Clean air must get from the dust box to the fan, and from the fan to the right-hand vent. Design the duct; a welded lid will close it.

Datum: floor under the robot's middle; x forward, y left, z up.

- Fan top z 44.4, with a foam seal above it: inlet 30 mm at (29, -20), outlet 18 × 22 at (13, -55).
- Box face at x -74, port y -37 to -3, z 51.5 to 59.5. Leave about 2 mm for a seal.
- Exhaust: run between walls at x -79.8 and -51.2, and open at y -134. The wall at x -51.2 begins at y -97.8, with a corner radius of 4.2 mm.
- Wall ahead of the box: front at x -68.8, out to y -79.7; above z 46.1 it is open from y -40.4 to 23.9. Behind it a frame post, 8.4 mm thick, stands at (-75, -85).
- Supports at z 46.1: bosses for 2.9 mm screws at (52, 10) and (31.5, -66), a rest at (-66, -124).
- Ceiling, lid included: z 62, but z 61.6 under a frame rib at x -67.5 to -66, y -92 to 50, which holds the duct's rear end down.

Suction reaches 5,000 Pa. The brush unit below can strike the duct. 60,000 a year.

Two channels lie side by side in one ABS tub, open at the top, so a plain core forms both and the lid closes both with one weld.

The tub stands on the supports at z 46.1 and ends at z 60, which leaves 1.6 mm for the lid under the frame's rib. The screws hold only the front, so that rib keeps the rear end down when the brush unit strikes. Floor and walls are about 2 mm thick. At 5,000 Pa the 36 mm wide floor sees about 1.2 MPa, so thickness is set by knocks and by the weld.

The suction channel is 36 × 11.9 mm, 428 mm². The box port has only 272 mm², so the duct does not throttle it. The exhaust must pass the gap between the two walls. Its outside takes 26.5 mm of the 28.6 mm there, and the channel inside keeps 22.5 × 11.9 mm, 268 mm².

The bend just ahead of that gap is the exhaust's narrowest place. With a square corner by the frame post, and the opposite wall upright as far as y -91, the channel would be only 11.8 mm wide at y -94. That is 140 mm², half the box port, and would throttle the fan. So the channel's corner by the post is bevelled from (-66.3, -84) to (-72.5, -94), and the opposite wall runs straight from (-54.5, -101) to (-35.5, -70). The walls stay 2 mm thick. The bend is 18.9 mm wide, 225 mm². That is still 17% less than the box port, but there is no room for more: the duct clears the post and the wall's corner by about 0.7 mm. The lid's designer is asked to give the lid the same outline.

Both fan ports are holes in the floor. Two ears, 2 mm thick, reach the screw bosses.

CAD program (CadQuery, mm):

```python
"""Air duct."""

import math
import cadquery as cq

DRAFT = 0.6
CLEAR = 3.2
FAN = (29, -20)
FAN_OUTLET = (13, -55)
DUCT_Z = 46.1
DUCT_TOP = 60
SUCTION_Y = (-38, -2)
DUCT_EARS = [(52, 10), (31.5, -66)]
BAY_X = (-71.4, -68.8)


def outline(*corners):
    """A polygon; a third number rounds that corner."""
    sketch = cq.Sketch().polygon([c[:2] for c in corners + corners[:1]])
    for corner in corners:
        if len(corner) == 3:
            nearest = cq.selectors.NearestToPointSelector((*corner[:2], 0))
            sketch = sketch.reset().vertices(nearest).fillet(corner[2])
    return sketch.reset()


def slot(plane, a, b, width):
    angle = math.degrees(math.atan2(b[1] - a[1], b[0] - a[0]))
    return plane.center((a[0] + b[0]) / 2, (a[1] + b[1]) / 2).slot2D(math.dist(a, b) + width, width, angle)


DUCT_MOUTH_Y = -134
DUCT_SPOUT_X = BAY_X[0] - 0.5


def duct_plan():
    y0, y1 = SUCTION_Y
    return outline((48, y1 + 2, 12), (DUCT_SPOUT_X, y1 + 2), (DUCT_SPOUT_X, y0 - 2), (BAY_X[1] + 0.5, y0 - 2), (BAY_X[1] + 0.5, -83.4), (-73.6, -92), (-79, -92, 4),
                   (-79, DUCT_MOUTH_Y), (-52.5, DUCT_MOUTH_Y), (-52.5, -101.6), (-34.4, -72), (26, -72, 6), (26, y0 - 2), (48, y0 - 2, 12))


def duct_channels():
    """The exhaust's bend slants between the frame post and the wall's corner, which keeps it 18.9 wide."""
    y0, y1 = SUCTION_Y
    return [outline((46, y1, 10), (DUCT_SPOUT_X - 2, y1), (DUCT_SPOUT_X - 2, y0), (46, y0, 10)),
            outline((24, y0 - 2, 4), (BAY_X[1] + 2.5, y0 - 2, 2), (BAY_X[1] + 2.5, -84), (-72.5, -94), (-77, -94, 2), (-77, DUCT_MOUTH_Y - 2), (-54.5, DUCT_MOUTH_Y - 2),
                    (-54.5, -101), (-35.5, -70), (24, -70, 4))]


def make_air_duct():
    """Two channels side by side: from the box to the fan, and from the fan to the vent."""
    floor = cq.Workplane("XY", origin=(0, 0, DUCT_Z))
    top = cq.Workplane("XY", origin=(0, 0, DUCT_TOP))

    duct = floor.placeSketch(duct_plan()).extrude(DUCT_TOP - DUCT_Z, taper=DRAFT)
    for p, q in zip(DUCT_EARS, ((42, -4), (22, -64))):
        duct = duct.union(slot(floor, p, q, 8).extrude(2))

    for channel in duct_channels():
        duct = duct.cut(top.placeSketch(channel).extrude(DUCT_Z + 2 - DUCT_TOP, taper=DRAFT))

    return (
        duct
        .cut(floor.moveTo(*FAN).circle(30 / 2).extrude(2.1))
        .cut(floor.moveTo(*FAN_OUTLET).rect(18, 22).extrude(2.1).edges("|Z").fillet(3))
        .cut(floor.pushPoints(DUCT_EARS).circle(CLEAR / 2).extrude(2.1))
    )


result = make_air_duct()
```
